The two handles of a rivet gun turn on this pin. It passes through the fixed frame, 24 mm across its outer faces, and through a lever 19.2 mm wide inside it. Both have 2 mm steel cheeks with 7.15 mm holes, and a loose spring coil of 8 mm bore hangs between them.

Setting the largest rivet loads the pin with 6.7 kN, shared by the two sides, while the lever turns through 31°. The pin goes in from one side after the lever is in place, pushing out a temporary pin, and must then stay put. Up to 5 mm may stand out on either side of the frame. The tool must resist rust and sells cheaply, at 50,000 a year.

At 7 mm the shank has 0.15 mm of play in its holes. Double shear is 6700 / (2 x 38.5) = 87 MPa. Bending matters more: the frame's and lever's cheeks are 2.4 mm apart, centre to centre, so 3350 N x 2.4 mm on a 33.7 mm³ section gives 240 MPa. Hardened 23MnB4 carries that easily, and it heads well cold.

One end gets a low domed head, 13 mm across and 2.6 mm high. The other takes a standard E-clip, DIN 6799 size 6, in a 6 mm groove that starts 24.5 mm from the head. That leaves 0.5 mm of end play, so the clip never clamps the frame. The groove is rolled, which avoids a turning operation. A 0.8 mm chamfer leads the pin through four holes and past the temporary pin. It ends 3.4 mm outside the frame. Nickel plating keeps off rust.

The part in CadQuery (millimetres):

```python
"""Pivot pin."""

import math

import cadquery as cq

BODY_W = 24
PIVOT_HOLE, PIVOT_PLAY, PIVOT_LEAD = 7.15, 0.15, 0.8  # a 9/32 inch reamer, for a pin of 7 mm
PIVOT_HEAD_D, PIVOT_HEAD_H, PIVOT_RIM = 13, 2.6, 0.8
CLIP_BORE = 6
CLIP_T = 0.7
CLIP_AT, CLIP_GROOVE, PIVOT_L = BODY_W + 0.5, CLIP_T + 0.05, 27.4


def pivot_dome():
    """The middle and the end of the head's arc, which starts on the axis."""
    head, rise = PIVOT_HEAD_D / 2, PIVOT_HEAD_H - PIVOT_RIM
    radius = (head**2 + rise**2) / (2 * rise)
    half = math.asin(head / radius) / 2
    middle = (radius * math.sin(half), -PIVOT_HEAD_H + radius * (1 - math.cos(half)))
    return middle, (head, -PIVOT_RIM)


shank, head = (PIVOT_HOLE - PIVOT_PLAY) / 2, PIVOT_HEAD_D / 2
groove = (CLIP_AT, CLIP_AT + CLIP_GROOVE)
pin = (
    cq.Workplane("XZ")
    .moveTo(0, -PIVOT_HEAD_H)
    .threePointArc(*pivot_dome())
    .lineTo(head, 0)
    .lineTo(shank, 0)
    .lineTo(shank, groove[0])
    .lineTo(CLIP_BORE / 2, groove[0])
    .lineTo(CLIP_BORE / 2, groove[1])
    .lineTo(shank, groove[1])
    .lineTo(shank, PIVOT_L - PIVOT_LEAD)
    .lineTo(shank - PIVOT_LEAD, PIVOT_L)
    .lineTo(0, PIVOT_L)
    .close()
    .revolve(360, (0, 0, 0), (0, 1, 0))
)

result = pin
```
